- Carries 1,443 A from the inner end of a transformer's foil coil up to a link; 32 kA for 2 s in a fault.
- Datum: y from the coil's axis, z from the coil's foot.
- Foil: 516 mm high, from z = 5 mm. Its first turn lies at y = 118 mm, over a pocket 81 mm wide whose floor is at y = 112 mm.
- The way up passes an 84 mm gap in the coil's end ring.
- Link: 80 mm wide, its face at y = 216 mm, between z = 669 and 749 mm.
- A clamp rail backs the same face at z = 612 to 657 mm.
- Earthed clamp above: underside at z = 596 mm, out to y = 166 mm.
- Return bar below: top at z = 557 mm. Beyond, a cross bar's face stands at y = 240 mm. Keep 10 mm of oil to the clamp and to both bars.
- Oil at up to 105 °C; 800 a year.

High current in a narrow slot points to copper. A bar of 80 x 6 mm has 480 mm², or 3.0 A/mm². In a 32 kA fault it heats by roughly 60 K in 2 s.

It is a flat strip, cut and bent twice. It runs up the full height of the foil, so the weld can follow the foil's whole end. It then turns outward at z = 573 to 579 mm, which leaves 16 mm to the return bar and 17 mm to the earthed clamp. The second bend takes it up again at y = 216 mm, against the rail and the link, 18 mm from the cross bar.

Both bends have an 8 mm inside radius, more than the thickness. The bar has no holes: the link is brazed over an 80 x 80 mm lap, so the full section carries the current.

The part in CadQuery (millimetres):

```python
"""Outer start bar."""

import cadquery as cq

BASE_H = 100
PAN_T = 6
FLOOR_Z = BASE_H + PAN_T
SQUEEZED = 0.8  # share of its thickness that a fitted seal keeps
WINDOW_H = 570
PACKETS = ((205, 74), (190, 106), (170, 136), (150, 158), (120, 182), (100, 193), (85, 200))  # strip width, stack over that packet
CORE_W = PACKETS[0][0]
FOOT_T = 15
LINER_T = 3
FLOOR_PAD_T = 10
FOOT_Z = FLOOR_Z + FLOOR_PAD_T * SQUEEZED
CORE_Z = FOOT_Z + FOOT_T + LINER_T + CORE_W + WINDOW_H / 2  # middle of the windows
COIL_H = 526
COIL_Z = CORE_Z - COIL_H / 2
LV_IN = 112
BAR_W, BAR_T, BAR_R = 80, 6, 8
START_ROOT, START_KNEE, START_Y, START_TOP = LV_IN, 932, 216, 1108

root = START_ROOT
knee = START_KNEE
y = START_Y
top = START_TOP

knee, top, wide = knee - COIL_Z, top - COIL_Z, BAR_R + BAR_T
result = (
    cq.Workplane("YZ")
    .polyline([(root, 0), (root + BAR_T, 0), (root + BAR_T, knee), (y + BAR_T, knee), (y + BAR_T, top), (y, top),
               (y, knee + BAR_T), (root, knee + BAR_T)])
    .close()
    .extrude(BAR_W / 2, both=True)
)
for v, w, radius in ((root + BAR_T, knee, BAR_R), (y + BAR_T, knee, wide), (y, knee + BAR_T, BAR_R), (root, knee + BAR_T, wide)):
    result = result.edges("|X").edges(cq.selectors.NearestToPointSelector((0, v, w))).fillet(radius)
```
